- Holds an indoor wall lamp on the wall and carries its terminals. 2,000 a year.
- Datum: the lamp's axis, square to the wall.
- Wall: two screws of up to 4.2 mm, plumb above each other, 50.8 or 60 mm apart. The fitter must be able to level the lamp by 4 degrees each way. An 8.5 mm house cable comes out on the axis.
- Cover: a round steel cap, 84 mm inside, its straight skirt 18 mm deep from the wall. Two radial M4 screws hold it, opposite each other, 9 mm from the wall, on a line 24 degrees clockwise from plumb seen from the front. Their holes are 4.8 mm.
- Terminal strip: 23 x 16.5 mm, held by two M2.5 screws 8 mm apart.
- Earth point: a press-in M4 stud.
- Loads: 100 N down at 130 mm from the wall (a hand's pull), or 30 N sideways at 248 mm; 3.5 N m twist about the axis.
- Dry room, out of sight.

Everything has to fit inside an 84 mm cap and reach its skirt, so the bracket is a flat cross with two upturned ears. It is laser cut from 3 mm DC01, bent on a brake, drilled, tapped and zinc plated.

The plumb strap is 70 x 30 mm. Its upper slot takes screws from 50.5 to 60 mm above the lower one. The lower slot lies level and gives 4.75 mm each way, about 4.5 degrees. An 18 mm hole passes the cable with room to bend it.

The ears stand on the 24 degree line, 82.8 mm across. Their corners clear the skirt by 0.3 mm, so the cap slides on and the screws then draw the ears out to it. They are 16 mm high, inside the 18 mm skirt. At 3 mm thick they give an M4 screw about four turns of thread, so no nuts are needed.

The 66 x 20 mm cross carries the strip on the right and the earth stud 22 mm to the left.

CAD program (CadQuery, mm):

```python
"""Wall bracket."""

import cadquery as cq

COVER_SCREW = 4
COVER_Z = 9
COVER_ANGLE = 24
BRACKET_T, BRACKET_R, STRAP_L, STRAP_W, CROSS_L, CROSS_W, CORNER_R = 3, 3, 70, 30, 66, 20, 3
EAR_W, EAR_H, EAR_SPAN = 10, 16, 82.8  # the ears clear the skirt by 0.3 until the screws draw them out
FIX_PITCH, SLOT_W, SLOT_L = 60, 4.5, 14  # the upper slot reaches in to the 50.8 of a BESA box
ENTRY_HOLE = 18
POLE_PITCH = 8
STRIP_X = 22
STRIP_SCREW = 2.5
EARTH_STUD = 4
EARTH_X = -22
EAR_ANGLE = 90 - COVER_ANGLE  # from level
STRIP_HOLES = (STRIP_X - POLE_PITCH / 2, STRIP_X + POLE_PITCH / 2)


def strap():
    """The bracket's flat middle: a plumb strap, and a level cross for the terminal strip and the earth stud."""
    cross = (
        cq.Workplane("XY")
        .box(CROSS_L, CROSS_W, BRACKET_T, centered=(True, True, False))
        .edges("|Z")
        .fillet(CORNER_R)
    )
    return (
        cq.Workplane("XY")
        .circle(STRAP_L / 2)
        .extrude(BRACKET_T)
        .intersect(cq.Workplane("XY").rect(STRAP_W, 2 * STRAP_L).extrude(BRACKET_T))
        .union(cross)
    )


def openings():
    """The house cable's way in, and crossed slots for the wall screws."""
    return (
        cq.Workplane("XY")
        .circle(ENTRY_HOLE / 2)
        .extrude(BRACKET_T)
        .pushPoints([(0, (FIX_PITCH + SLOT_W - SLOT_L) / 2)])
        .slot2D(SLOT_L, SLOT_W, 90)
        .extrude(BRACKET_T)
        .pushPoints([(0, -FIX_PITCH / 2)])
        .slot2D(SLOT_L, SLOT_W)
        .extrude(BRACKET_T)
    )


inside = (
    cq.Workplane("XY", origin=(0, 0, BRACKET_T))
    .box(EAR_SPAN - 2 * BRACKET_T, 2 * EAR_W, EAR_H, centered=(True, True, False))
    .edges("|Y and <Z")
    .fillet(BRACKET_R)
)
ears = (
    cq.Workplane("XY")
    .box(EAR_SPAN, EAR_W, EAR_H, centered=(True, True, False))
    .edges("|Y and <Z")
    .fillet(BRACKET_R + BRACKET_T)
    .cut(inside)
    .edges("|X and >Z")  # round-cornered ears, tapped M4
    .fillet(CORNER_R)
    .cut(cq.Workplane("YZ").center(0, COVER_Z).circle(COVER_SCREW / 2).extrude(EAR_SPAN, both=True))
    .rotate((0, 0, 0), (0, 0, 1), EAR_ANGLE)
)

strip_holes = (
    cq.Workplane("XY")
    .pushPoints([(x, 0) for x in STRIP_HOLES])  # tapped M2.5
    .circle(STRIP_SCREW / 2)
    .extrude(BRACKET_T)
)
earth_hole = cq.Workplane("XY").center(EARTH_X, 0).circle(EARTH_STUD / 2).extrude(BRACKET_T)

result = ears.union(strap()).cut(openings()).cut(strip_holes).cut(earth_hole)
```
